- The fixed wall that a coffee capsule's foil is pressed against. The foil must tear on it under pressure, let the coffee through and hold back the grounds.
- Datum: centre of the sealing face.
- The capsule's rim is 37 mm across with a rolled edge, 34.8 mm inside, that must not be crushed. A moving cage pinches the rim on a circle of about 31.5 mm.
- Behind is an outlet cup of PPS-GF40, 35.4 mm across. Its rim lies 2 mm behind the datum and its mouth is 31.3 mm. Support ribs, 3.2 mm behind the datum, run upright at the middle and 9.2 mm either side. A round boss, 5.8 mm across, stands level with them at the centre.
- The joint to the cup must be permanent and tight.
- Load: 1,900 N toward the cup at 19 bar.
- Coffee at 90 °C, food contact.
- One per machine, 20,000 machines a year.

The foil should stay whole until pressure builds, then open in many small places. So the plate has a 1 mm deep recess, 28.5 mm across, with 21 blunt pyramids whose tops are level with the sealing land. The foil rests on them, swells into the gaps and tears at their edges.

Sixteen holes of 1.2 mm lie midway between the pyramids, where the coffee collects and the torn foil is held off. They also miss the upright ribs behind, provided that the plate is welded square to them. The round step doesn't set its turn, so a loading jig must hold it by its pyramids, within 5°; beyond 7° the ribs start to cover holes. The boss at the centre laps the four inner holes by 0.3 mm, which leaves about 85% of each open.

The outside is 34.4 mm, so the land fits inside the rim's rolled edge and still backs the pinch circle. PPS-GF40 stays stiff in hot coffee and moulds these small shapes cleanly; the pyramids' slopes are their own draft. The web is 2.2 mm thick and leans on the ribs.

A 31.2 mm step at the back centres the plate in the cup's mouth for ultrasonic welding, which needs no screw or seal. A plain step wouldn't weld reliably tight: it is 0.1 mm loose in the mouth and its shoulder lies flat on the cup's rim, so nothing is there to melt first. The 0.6 mm of the step next to the shoulder is therefore 31.9 mm, 0.3 mm a side more than the mouth, so that it melts its way in. The rest stays at 31.2 mm to lead it. The melt, about 0.18 mm² in section, would hold the shoulder off the rim and the web off the ribs, so a groove in the shoulder, 0.5 mm wide and 0.4 mm deep, takes it up.

The part in FreeCAD (millimetres):

```python
"""Pyramid plate. Its sealing land is z = 0; the foil tears on the pyramids and drains between them."""

import math

import FreeCAD as App
import Part
from FreeCAD import Vector

CAGE_D = 35.4
PLATE_D = CAGE_D - 1
PLATE_T = 3.2
PYRAMID_PITCH = 4.6

profile = [
    (0, -1),
    (28.5 / 2, -1),
    (28.5 / 2, 0),
    (PLATE_D / 2, 0),
    (PLATE_D / 2 - 2 * math.tan(math.radians(1)), -2),
    (16.45, -2),
    (16.45, -1.6),  # groove that takes the weld's melt
    (15.95, -1.6),
    (15.95, -2.6),  # root that melts into the cup's 31.3 mouth
    (15.6, -2.6),  # step that locates the weld
    (15.6, -PLATE_T),
    (0, -PLATE_T),
]
wire = Part.makePolygon([Vector(x, 0, z) for x, z in profile + profile[:1]])
plate = Part.Face(wire).revolve(Vector(0, 0, 0), Vector(0, 0, 1), 360)

grid = [(PYRAMID_PITCH * i, PYRAMID_PITCH * j) for i in range(-2, 3) for j in range(-2, 3)]
base = 2.8 / 2
top = base - math.tan(math.radians(40))
# makeWedge narrows along y, so the pyramid is turned up to z
pyramid = Part.makeWedge(-base, -1, -base, -top, -top, base, 0, base, top, top)
pyramid.rotate(Vector(0, 0, 0), Vector(1, 0, 0), 90)
pyramids = [pyramid.translated(Vector(x, y, 0)) for x, y in grid if math.hypot(x, y) < 11]

drains = [
    Part.makeCylinder(0.6, PLATE_T + 2, Vector(PYRAMID_PITCH * (i - 1.5), PYRAMID_PITCH * (j - 1.5), -PLATE_T - 1))
    for i in range(4)
    for j in range(4)
]

result = plate.fuse(pyramids).cut(drains)
Part.show(result)
```
